Between a clutch pedal's end plate and the threaded sleeve of its pushrod, something must keep engine vibration from the driver's foot while it carries 840 N of push, and it must hold the two together in normal use. Both parts are steel and face each other with flats 24 mm across; from its flat the sleeve has a central tongue, 13 x 7 mm with 1 mm corners and 6.5 mm long, which points into a socket in the plate, 15 x 9 mm and 5 mm deep, and the distance between the flats is still free. A lock nut's torque twists the joint whenever the rod is set, the cabin ranges from -40 to 80 °C, and 30,000 are made a year.

I fill the whole space with natural rubber of about 70 Shore A, transfer moulded between the two steel parts and bonded to their bare, primed faces as it cures. No glue or separate fastening is needed.

The disc covers the full 24 mm flats. With the rubber under the tongue it has 452 mm², so 840 N presses with 1.9 MPa. Its thickness is a compromise: thicker rubber isolates better, but it lets the pushrod kink here under load and draws the tongue out of its socket. At 3.5 mm the tongue still engages by 3 mm and has 2 mm of rubber under its end.

The lining beside the tongue is 1 mm thick. It keeps steel off steel in normal use. Under the lock nut's torque the tongue turns about 11° and then bears on the socket's walls, which spares the bond. Bond life has still to be tested.

The part in OpenSCAD (millimetres):

```openscad
// Isolator.

$fn = 96;

eps = 0.01;

ISOLATOR_D = 24;  // 70 Shore A; wide and thin, so that the rod doesn't kink here under load
ISOLATOR_L = 3.5;
KEY_W = 13;  // the sleeve's tongue takes the lock nut's torque into the plate
KEY_T = 7;
KEY_R = 1;
KEY_ENGAGED = 3;
KEY_LINING = 1;  // rubber beside and under the tongue
KEY_CUSHION = 2;

// The section of the sleeve's tongue, with play all round.
module key(play = 0) {
    offset(r = KEY_R + play)
        square([KEY_W - 2 * KEY_R, KEY_T - 2 * KEY_R], center = true);
}

module lining() {
    translate([0, 0, -KEY_ENGAGED - KEY_CUSHION])
        linear_extrude(KEY_ENGAGED + KEY_CUSHION + eps)
            key(KEY_LINING);
}

module tongue() {
    translate([0, 0, -KEY_ENGAGED])
        linear_extrude(ISOLATOR_L + KEY_ENGAGED + eps)
            key();
}

module isolator() {
    difference() {
        union() {
            cylinder(d = ISOLATOR_D, h = ISOLATOR_L);
            lining();
        }
        tongue();
    }
}

isolator();
```
